The four-pole induction motor of a bench vacuum pump needs a magnetic core for its rotor, 10,000 a year. The core is pressed onto a shaft seat 17.025 mm across and 55 mm long, and turns at about 1,400 rpm in a stator of the same length with a 52 mm bore and 24 slots. An aluminium cage will be cast through it, with bars of 25 mm² joined by rings that lie on the end faces between radii 13.4 and 25.2 mm; the motor starts with about 0.7 N m, and its winding may reach 130 °C.

The core has to carry the stator's flux across a small gap and hold the cast bars. I stamp it from 0.5 mm M400-50A sheet, about 110 sheets for 55 mm, because at the start the rotor sees the full 50 Hz and solid steel would carry large eddy currents.

At 51.4 mm outside, the gap is (52 − 51.4)/2 = 0.3 mm. Bore and outside are ground true to each other to keep it even. The 17 mm bore gives 0.025 mm of interference on the shaft.

There are 17 slots, which share no divisor with the stator's 24, so only one pair can line up at a time. Each sheet is turned slightly on the last, 15° in all, which is one stator slot and evens out the torque. The slots widen outward from 1.5 to 4.0 mm, which leaves teeth of an even 4.5 mm. A 0.8 mm bridge closes each slot and keeps the molten aluminium in.

CAD program (build123d, mm):

```python
"""Rotor core."""

from build123d import *

STACK_L = 55
SLOTS = 24
ROTOR_D = 51.4
ROTOR_BORE = 17
BARS = 17
SKEW = 360 / SLOTS
UP = (Align.CENTER, Align.CENTER, Align.MIN)
CUT = Mode.SUBTRACT


def rotor_bars():
    """Tapered bars of 25 mm2, sized for the casting alloy and skewed by one stator slot."""
    with BuildSketch() as section:
        Polygon((16.2, -0.75), (24.9, -2.35), (24.9, 2.35), (16.2, 0.75), align=None)
        fillet(section.vertices().group_by(Axis.X)[-1], 1.7)
    bar = Solid.extrude_linear_with_rotation(section.face(), (0, 0, 0), (0, 0, STACK_L), SKEW)
    return [place * bar for place in PolarLocations(0, BARS).local_locations]


stock = 0.0

with BuildPart() as core:
    Cylinder(ROTOR_D / 2 + stock, STACK_L, align=UP)
    Hole(ROTOR_BORE / 2 - stock)
    add(rotor_bars(), mode=CUT)

result = core.part
```
